Four of these brace the base of a slewing robot, one toward each corner, between an upright drum and the floor plate it stands on. The drum is 710 mm across and 305 high, with a 12 mm wall; the plate is 20 mm thick. On each diagonal an M20 floor anchor stands 211 mm out from the drum's wall, and a socket must fit over its head. When the arm brakes at full reach, the base sees about 8 kN·m of overturning, and a single corner anchor can pull with 7.2 kN. Dusty indoor floor; 800 pieces a year.

An anchor that pulls 211 mm away from the drum would bend the floor plate alone. An upright web on the diagonal takes that bending into the drum's wall.

The web is 20 mm S235, the same thickness as the floor plate, plasma-cut and welded along both edges. It runs 255 mm up the drum, where 7.2 kN x 211 mm gives only 7 MPa. It reaches 128 mm out, which leaves 83 mm to the anchor's axis for the socket. Its toe is 45 mm high there; even without help from the plate, 7.2 kN x 83 mm makes 89 MPa in it. Above the toe the outline slopes back to 80 mm from the drum, and near the top to 42. There are no holes and no machining.

The part in build123d (millimetres):

```python
"""Gusset."""

import math
from build123d import *

GUSSET_T = 20
GUSSET = [(0, 0), (128, 0), (128, 45), (80, 100), (80, 215), (42, 255), (0, 255)]


def outline(corners):
    """A face through corners (x, y) or (x, y, radius)."""
    points, ends, edges = [Vector(*c[:2]) for c in corners], [], []
    for k, (p, corner) in enumerate(zip(points, corners)):
        a, b = (points[k - 1] - p).normalized(), (points[(k + 1) % len(points)] - p).normalized()
        r, half = corner[2] if len(corner) > 2 else 0, math.radians(a.get_angle(b)) / 2
        ends.append((p + a * r / math.tan(half), p + b * r / math.tan(half)))
        if r:
            edges.append(Edge.make_three_point_arc(ends[-1][0], p + (a + b).normalized() * (r / math.sin(half) - r), ends[-1][1]))
    edges += [Edge.make_line(p[1], q[0]) for p, q in zip(ends, ends[1:] + ends[:1]) if (p[1] - q[0]).length > 1e-6]
    face = Face(Wire.combine(edges)[0])
    return face if face.normal_at().Z > 0 else -face


with BuildPart() as gusset:
    extrude(outline(GUSSET), GUSSET_T)

result = gusset.part
```
